Wind the series inductor for the 3.2 MHz branch of a match network: about 11 µH when installed, at up to 30 A and 9 kV peak to ground, continuously, in forced air up to 60 °C.

Datum: case centre plane, mounting face, case front. Grounded walls stand 88 mm either side of the centre plane, and a grounded plate lies at height 8. Other live parts begin at height 165. Depths 15 to 230 are free. Keep 15 mm from ground.

Both ends bolt with M6 to upright straps on the left, 59 mm from the centre plane: one at depth 40, height 172; the other at depth 208, height 43. Air blows from front to rear. An insulating former will be made to suit the turns. Stock comes in 6 m lengths and a joint is not wanted. Any plating is done in a bath. 400 a year.

Current at 3.2 MHz runs in about 0.04 mm of skin, so tube serves as well as rod and weighs less. I use 8 mm copper tube with a 0.8 mm wall.

Sixteen turns of 58 mm mean radius at 10.5 mm pitch give 15.4 µH in free air by Wheeler's formula. The case walls should bring that down to about 11 µH, to be measured. Turns and tails use 5.98 m, just within one length.

The coil lies front to rear, so air blows through its bore. It clears the walls by 26 mm and the plate by 18 mm. Between turns are 2.5 mm, for about 0.6 kV a turn.

Whole turns bring both ends out on the left, 168 mm apart. Winding left-handed sends the front tail up and the rear one down, straight to their bolts. The ends are pressed flat over 22 mm and pierced 6.4 mm. The coil is silvered, and a 2 mm hole in each tail lets the bath drain.

The model, in build123d:

```python
"""LF coil.

The origin is on the coil's axis at its front end: on the case centre plane, at height 88 and depth 40.
x points left, y down and z to the front.
"""

import math
from build123d import *

X = Vector(1, 0, 0)
Y = Vector(0, 1, 0)
UP = (Align.CENTER, Align.CENTER, Align.MIN)
DRAIN = 2
LF_TUBE, LF_WALL, LF_R, LF_PITCH, LF_TURNS = 8, 0.8, 58, 10.5, 16  # from one 6 m length
LF_TAILS = (84, 45)
LF_COIL = (LF_TUBE, LF_WALL, LF_R, -LF_PITCH, LF_TURNS, LF_TAILS, 22, 6.4, 7)


def seats(way, points):
    """Places on a face that looks along way."""
    return [Plane(p, x_dir=Y if way.X else X, z_dir=way).location for p in points]


def round_bar(d, start, end, mode=Mode.ADD):
    with Locations((0, 0, start)):
        Cylinder(d / 2, end - start, align=UP, mode=mode)


def coil_tail(d, wall, length, flat, hole, end):
    """A straight tail along z, its end pressed flat and pierced."""
    thick, wide = (2 * wall, math.pi * (d - wall) / 2 + wall) if wall else (0.4 * d, 1.96 * d)
    neck = length - flat - 1.2 * d
    with BuildPart() as tail:
        round_bar(d, 0, neck)
        with BuildSketch(Plane.XY.offset(neck)):
            Circle(d / 2)
        with BuildSketch(Plane.XY.offset(length - flat)) as pressed:
            SlotOverall(wide, thick, rotation=90)
        loft()
        extrude(pressed.sketch, flat)
        if wall:
            round_bar(d - 2 * wall, 0, neck, Mode.SUBTRACT)
            with Locations(seats(X, [(0, 0, length - flat - 2 * d)])):
                Hole(DRAIN / 2)  # lets the plating bath out
        with Locations(seats(X, [(0, 0, length - end)])):
            Hole(hole / 2)
    return tail.part


def make_coil(d, wall, r, pitch, turns, tails, flat, hole, end, twist=0):
    arcs = math.ceil(4 * turns)
    share = turns / arcs
    with BuildPart() as arc:
        with BuildLine():
            Helix(abs(pitch), abs(pitch) * share, r)
        with BuildSketch(Plane.XZ), Locations((r, 0)):
            Circle(d / 2)
            if wall:
                Circle(d / 2 - wall, mode=Mode.SUBTRACT)
        sweep(is_frenet=True)
    turn = arc.part if pitch > 0 else arc.part.mirror(Plane.XY)
    first, last = (Rot(0, 0, twist) * coil_tail(d, wall, length + end, flat, hole, end) for length in tails)
    with BuildPart() as coil:
        with Locations([Location((0, 0, k * share * pitch), 360 * k * share) for k in range(arcs)]):
            add(turn)
        add(Plane((r, 0, 0), X, -Y) * first)
        add(Rot(0, 0, 360 * turns) * (Plane((r, 0, pitch * turns), X, Y) * last))
    return coil.part


result = make_coil(*LF_COIL)
```
